A cantilevered exhibit table hangs on its column by this piece, which must let the whole table frame be taken off. From the centre of the column's pad, which is 218 mm wide and 310 mm high, there are M10 threads 28 mm to each side, at heights of -115, 0 and +115 mm. Two beams, 40 mm wide and 60 mm high, start from its other face, centred 80 mm to each side and 125 mm up. Two struts, 40 mm wide, meet it on the same lines 105 mm below the centre. Leads pass through 60 mm above the centre, one with a 20 x 11 mm plug. Work, table and a person leaning on it add up to a moment of about 1.4 kN m. The yearly need is two.

Beams pull at the top and struts push at the bottom, so I use the pad's full 218 x 310 mm and weld both pairs to one flat S235 plate, 10 mm thick. Taken over the 230 mm between the outer bolt rows, the moment puts 1,400 / 0.23 / 2 = 3.0 kN on each side. The beams pull 52 mm outside the bolts, so the plate's middle bears on the pad and pries each upper bolt up to about 3.0 x 80 / 28 = 8.6 kN. That is still light for M10, whose proof load is 34 kN in class 8.8. Beside each bolt the plate bends under 3.0 x 52 = 156 N m. Over the beam's 60 mm of height, less the hole, that makes 156,000 / (49 x 10² / 6) = 191 MPa, under the 235 MPa at which S235 yields.

The six holes are 11 mm, to allow for a welded frame. A bolt head's corners end 37 mm from the centre line and the beams begin at 60 mm, so a socket fits between them.

A 30 mm hole passes the plug, which measures 23 mm over its corners. All of it is laser-cut in one setting, with no machining afterwards, and painted with the frame.

The model, in FreeCAD:

```python
"""Table plate, lying flat about its centre: x runs across it and y upward (the y and z of TABLE_BOLTS)."""

import FreeCAD as App
import Part
from FreeCAD import Vector

SQUARE_TUBE = (40, 40)
THIN_PLATE = 10
POST_Y = 89
STEEL_Y = POST_Y + SQUARE_TUBE[1] / 2
TABLE_PLATE = (2 * STEEL_Y, 310)
TABLE_CABLE_Z = 60
TABLE_BOLTS = [(y, z) for y in (-28, 28) for z in (-115, 0, 115)]
CLEAR = {3: 3.4, 4: 4.5, 5: 5.5, 6: 6.6, 8: 9, 10: 11, 12: 13.5}


def bore(diameter, depth, x, y):
    return Part.makeCylinder(diameter / 2, depth, Vector(x, y, 0))


def plate(size, thickness, corner=5):
    width, height = size
    blank = Part.makeBox(width, height, thickness, Vector(-width / 2, -height / 2, 0))
    upright = [e for e in blank.Edges if e.BoundBox.ZLength > thickness / 2]
    return blank.makeFillet(corner, upright)


thickness = THIN_PLATE
bolt_hole = CLEAR[10]

mount = plate(TABLE_PLATE, thickness)
holes = [bore(bolt_hole, thickness, x, y) for x, y in TABLE_BOLTS]
holes.append(bore(30, thickness, 0, TABLE_CABLE_Z))

result = mount.cut(holes)
Part.show(result)
```
